A pipetting robot's deck is made of removable plates lying in a frame. This one keeps six 50 mL conical tubes, 29 mm across, upright under the nozzles.

Datum: front left corner of its place; x to the right, y to the rear, in mm.
- The place measures 119 x 100 and is 5 deep. Other plates adjoin it, and the tops must be level.
- The frame is open below from x 3 to 111 and y 2 to 83.
- Two 4 mm pins stand 3 mm up from the frame at (12, 92) and (107, 92).
- Tube axes: (44.5, 17.9), (94.5, 17.9), (19.5, 42.1), (69.5, 42.1), (44.5, 66.3) and (94.5, 66.3). A floor below carries the tubes' weight.
- The plate lifts out without tools and is wiped clean of salt buffer.
- One per robot, 100 robots a year.

The plate only steadies the tubes, so its thickness follows the 5 mm depth of its place. It measures 118.5 x 99.5 mm, which leaves a 0.5 mm seam to its neighbours.

Six 29.5 mm holes give each tube 0.5 mm of play. The closest ones are 34.8 mm apart, leaving 5.3 mm of metal between them; the front holes keep 2.9 mm to the edge.

For location there is a 4.1 mm round hole over one pin and a slot over the other, 2 mm longer than it is wide. The round hole fixes the position and the slot fixes the angle, so a small error in pin spacing can't jam the plate. Both are blind, 3.5 mm deep from below, and the top stays closed to spills.

I laser-cut the outline and tube holes in 5052 sheet and mill the two pin seats. The edges are broken and the plate is anodised for wiping.

The part in OpenSCAD (millimetres):

```openscad
// Centre rack. The front left corner of its place, the brief's datum, is at x -57, y -85 here; the top is at z 0.

$fn = 96;

SIDES = [1, -1];  // right, left
DECK_T = 5;
SEAM = 0.5;
NOZZLE_PITCH = 50;
ROW_PITCH = 24.2;
FIRST_ROW = 5.5;
TUBE_HOLE = 29.5;
LEFT_SEAM = -57;
RIGHT_SEAM = 62;
DRYING_SEAM = 15;
HOLDER_SEAM = -85;
PLATE_PINS = [[-45, 7], [50, 7]];  // a round hole for the first pin and a slot for the second
PIN_HOLE = 4.1;
PIN_HOLE_DEEP = 3.5;
PIN_SLOT = 2;
CORNER_R = 1;
eps = 0.01;

// Two seats, one under each nozzle.
function hole_pair(staggered, y) =
    let (middle = (staggered ? 1 : -1) * NOZZLE_PITCH / 4)
    [for (s = SIDES) [middle + s * NOZZLE_PITCH / 2, y]];

function tube_seats(rows) =
    [for (k = rows) each hole_pair(k % 2 == 1, FIRST_ROW - k * ROW_PITCH)];

CENTRE_TUBES = tube_seats([1:3]);

// A rectangle between two values on each axis, with rounded corners.
module oblong(x, y, radius) {
    offset(r = radius)
        offset(delta = -radius)
            translate([x[0], y[0]])
                square([x[1] - x[0], y[1] - y[0]]);
}

module circles(d, points) {
    for (p = points)
        translate(p)
            circle(d = d);
}

// A plate between its seams.
module deck_outline(x, y) {
    oblong([x[0] + SEAM / 2, x[1] - SEAM / 2], [y[0] + SEAM / 2, y[1] - SEAM / 2], CORNER_R);
}

// A blind hole and a blind slot underneath, by which a plate is located on its two pins.
module pin_holes() {
    translate([0, 0, -DECK_T - eps])
        linear_extrude(PIN_HOLE_DEEP + eps) {
            circles(PIN_HOLE, [PLATE_PINS[0]]);
            translate(PLATE_PINS[1])
                hull()
                    circles(PIN_HOLE, [for (s = SIDES) [s * PIN_SLOT / 2, 0]]);
        }
}

difference() {
    translate([0, 0, -DECK_T])
        linear_extrude(DECK_T)
            difference() {
                deck_outline([LEFT_SEAM, RIGHT_SEAM], [HOLDER_SEAM, DRYING_SEAM]);
                circles(TUBE_HOLE, CENTRE_TUBES);
            }
    pin_holes();
}
```
